- Shell of a control box on the front of a machine's mast, at hand height.
- Datum: the middle of its open front. A flat panel, 185 by 330 mm, closes it with six M4 screws, 81.5 mm to each side and at 0 and 153 mm up and down.
- Panel devices reach 57 mm into the box and 65 mm to each side.
- A circuit board, 140 by 120 mm, goes in through the front and sits on the back wall, 20 mm above the middle. It has eight M3 fixings, at (22, 43) and (65, 54) mm in each quarter from its own middle.
- Flat plates 1.5 mm thick close top and bottom.
- The right side lies on the mast. Four M6 screws come from inside the mast, 50.5 and 90.5 mm behind the front, 120 mm up and down. Cables enter there through a 32 mm grommet, 70.5 mm back and 80 mm below the middle.
- A fist on the stop button, midway across the panel and 121 mm below its middle: 200 N.
- Bare metal, wiped often; 60 a year.

An unpainted box that is wiped often suggests stainless 304. I fold the back, both sides and two front lips from one 1.52 mm sheet, which leaves only the end plates to weld.

The lips are 20 mm wide. They hold clinch nuts for the panel's screws and leave a mouth of 145 mm, so the 140 mm board goes in straight. The panel's devices also pass between them.

The depth of 102.5 mm follows from the mast's rear screws. Their clinch nuts, 11 mm across, end 96 mm back, and the back's bend starts at 99. It also leaves 36 mm between the deepest device and the board for plugs.

A 200 N blow, 92.5 mm from the mast, makes 18.5 N m. Over screws 40 mm apart, two to a row, that is about 230 N each. The button is level with the lower screws, which also take about 100 N each in shear.

The body is 327 mm long, so the end plates bring it to the panel's 330. Clinch stand-offs, 8 mm long from the back's outer face, carry the 1.6 mm board. In 304, they and the clinch nuts must be the hardened kind made for stainless sheet: plain ones are too soft to bite.

CAD program (build123d, mm):

```python
"""Box body. From the middle of its open front, x runs to the right, y up and z out toward the user.

BOX_Y, BOX_BOLTS and BOX_LEAD give depth from the mast's middle, growing toward the box's back.
"""

from build123d import *

X = Vector(1, 0, 0)
Z = Vector(0, 0, 1)
LEFT, RIGHT = -1, 1
SIDES = (LEFT, RIGHT)
T_SKIN = 1.52
R_SKIN = 2
CLINCH = {4: 5.4, 5: 6.4, 6: 8.7}  # holes for self-clinching nuts
GROMMET_HOLE = 32
BOX_W = 185
BOX_H = 330
BOX_Y = (-78.5, 24)
BOX_LIP = 20
PANEL_SCREWS = [(u, v) for u in (-81.5, 81.5) for v in (-153, 0, 153)]
BOX_BOLTS, BOX_LEAD = [(y, z) for y in (-28, 12) for z in (-120, 120)], (-8, -80)
BOARD_HOLES = [(a * u, b * v) for u, v in ((22, 43), (65, 54)) for a in SIDES for b in SIDES]
BOARD_V = 20


def at(point, way=Z):
    """A place whose z axis points that way."""
    return Plane(Vector(point), z_dir=way).location


def across(y):
    """The level plane at height y; it extrudes downward."""
    return Plane.XZ.offset(-y)


def pins(d, way, length, *starts, mode=Mode.ADD):
    with Locations(*[at(p, way) for p in starts]):
        Cylinder(d / 2, length, align=(Align.CENTER, Align.CENTER, Align.MIN), mode=mode)


def holes(d, way, depth, *mouths):
    pins(d, way, depth, *mouths, mode=Mode.SUBTRACT)


def outline(points, radius=0):
    with BuildSketch() as sketch:
        with BuildLine():
            Polyline(*points, close=True)
        make_face()
        if radius:
            fillet(sketch.vertices(), radius)
    return sketch.sketch


def beside(points, gap):
    """The same open line, moved sideways to its left."""
    line = [Vector(p) for p in points]
    left = [(b - a).normalized().rotate(Axis.Z, 90) for a, b in zip(line, line[1:])]
    return [p + (m + n) * (gap / (1 + m.dot(n))) for p, m, n in zip(line, left[:1] + left, left + left[-1:])]


def bent(points, t, r):
    """Section of a folded sheet: the points run along one face, and the metal lies to their left."""
    near, far = [Vector(p) for p in points], beside(points, t)
    with BuildSketch() as section:
        add(outline(near + far[::-1]))
        for a, b, c, d in zip(near, near[1:], near[2:], far[1:]):
            inner, outer = (d, b) if (b - a).cross(c - b).Z > 0 else (b, d)
            fillet(section.vertices().sort_by_distance(inner)[0], r)
            fillet(section.vertices().sort_by_distance(outer)[0], r + t)
    return section.sketch


BOX_DEEP = BOX_Y[1] - BOX_Y[0]

u, v = BOX_W / 2, BOX_H / 2 - T_SKIN
with BuildPart() as body:
    with BuildSketch(across(v)):
        add(bent([(BOX_LIP - u, 0), (-u, 0), (-u, -BOX_DEEP), (u, -BOX_DEEP), (u, 0), (u - BOX_LIP, 0)], T_SKIN, R_SKIN))
    extrude(amount=2 * v)
    holes(CLINCH[4], -Z, T_SKIN, *[(a, b, 0) for a, b in PANEL_SCREWS])
    holes(4.2, Z, T_SKIN, *[(a, BOARD_V + b, -BOX_DEEP) for a, b in BOARD_HOLES])  # for clinch stand-offs
    holes(CLINCH[6], -X, T_SKIN, *[(u, z, BOX_Y[0] - y) for y, z in BOX_BOLTS])
    holes(GROMMET_HOLE, -X, T_SKIN, (u, BOX_LEAD[1], BOX_Y[0] - BOX_LEAD[0]))

result = body.part
```
